Each tail boom of our drone is a girder with two upright side plates, 85 mm apart. Design that plate so that one drawing serves all four in the aircraft; we need 160 a year.

Datum: y aft, z up, in mm. Square tubes, 8 mm, are bonded inside along the top (z=422 to 430) and the bottom (z=372 to 380), from y=-704 to 904. The boom's skin closes in beyond y=-720 and 930, and leaves about z=375 to 420 at y=-797 and 995.

M4 screws pass through to these neighbours:
- motor mounts: y=-780, -680, -664, 864, 880 and 980, z=391.5
- cross beams under the wing: y=62, 74, 238 and 250, z=414

The skin is held by M4 screws into this plate at y=-242, -207, 388 and 423, z=385.

A hard landing bends the girder with 460 N m and shears it with 860 N. Every gram counts.

The square tubes take two thirds of the bending. The plate takes the rest, carries the shear and keeps the tubes apart. It is flat, and laser cutting does every hole in one pass with no tooling.

I use 7075-T6, 1 mm thick and 58 mm deep, to the outer edges of the tubes. Nineteen slots of 56 × 32 mm lighten it. At a slot 26 mm of depth remains, and half the shear gives 430 / 26 = 17 MPa, which is low. Bending counts for more: plate and tubes together have 41,700 mm⁴ at a slot, and half the moment gives 230,000 × 29 / 41,700 = 160 MPa at the plate's edge. The strips above and below a slot also bend, under 215 N each over half its length, which adds at most 70 MPa. The sum, 230 MPa, is half the 460 MPa at which 7075-T6 yields. The slots stop 5 mm short of the tubes, so the glue lines stay whole. They also leave the wing beams and the screws in solid plate.

A 1 mm sheet is too thin to tap. The four skin screws therefore get 5.4 mm holes for M4 clinch nuts, and the other holes are 4.5 mm clearance. The nuts must be the hardened kind, since ordinary ones are too soft to seat in 7075-T6.

Both ends taper to fit the closing skin. The plate is flat and has no hand, so it turns over to serve either side.

The part in build123d (millimetres):

```python
"""Boom web. Its x is the aircraft's y, its y the height."""

from build123d import *

CLEAR = {2.2: 2.5, 2.9: 3.2, 3: 3.4, 4: 4.5, 5: 5.5, 6: 6.6}  # clearance holes
ROTOR_Y = (-730, 930)
WEB_X, WEB_T, WEB_Z = 42.5, 1, (372, 430)  # each boom's girder: two webs, each with a square tube bonded inside its top and bottom edge. It bears a landing of 9 g without the shells
CHORD = (8, 0.8, 1)
WEB = [(-797, 381), (-720, WEB_Z[0]), (930, WEB_Z[0]), (995, 381), (995, 403), (930, WEB_Z[1]), (-720, WEB_Z[1]), (-797, 403)]
WEB_SLOT, WEB_SLOT_PITCH, WEB_SLOT_ROWS = (56, 32), 70, ((-628, 6), (-166, 3), (120, 2), (286, 2), (470, 6))  # lightening slots: y of the first, and how many
FLANK_Y = (-242, -207, 388, 423)
FLANK_Z = 385
MOUNT = (2 * WEB_X, 120, 7)
MOUNT_TOP = 395
MOUNT_SCREW_Y = 50
MOUNT_TIE_Y = 66
BEAM_SCREW = 6
BOOM_BEAM_TOP, BOOM_BEAM_H = WEB_Z[1] - CHORD[0], 16
BOLT_Y = (68, 244)
CUT = Mode.SUBTRACT
MOUNT_SCREW_Z = MOUNT_TOP - MOUNT[2] / 2
TIE_SCREWS = [(y + way * MOUNT_TIE_Y, MOUNT_SCREW_Z) for y, way in zip(ROTOR_Y, (1, -1))]  # hold each mount in the webs before the shell goes over it
WEB_SCREWS = [*((y + d, BOOM_BEAM_TOP - BOOM_BEAM_H / 2) for y in BOLT_Y for d in (-BEAM_SCREW, BEAM_SCREW)), *TIE_SCREWS]
FLANK_SCREWS = [*((y + d, MOUNT_SCREW_Z) for y in ROTOR_Y for d in (-MOUNT_SCREW_Y, MOUNT_SCREW_Y)), *((y, FLANK_Z) for y in FLANK_Y)]

with BuildPart() as web:
    with BuildSketch() as outline:
        Polygon(*WEB, align=None)
        fillet([v for v in outline.vertices() if v.X in (WEB[0][0], WEB[3][0])], 3)
        with Locations([(y + k * WEB_SLOT_PITCH, sum(WEB_Z) / 2) for y, count in WEB_SLOT_ROWS for k in range(count)]):
            SlotOverall(*WEB_SLOT, mode=CUT)
        with Locations(FLANK_SCREWS[:4] + WEB_SCREWS):
            Circle(CLEAR[4] / 2, mode=CUT)
        with Locations(FLANK_SCREWS[4:]):
            Circle(2.7, mode=CUT)  # for M4 clinch nuts
    extrude(amount=WEB_T)

result = web.part
```
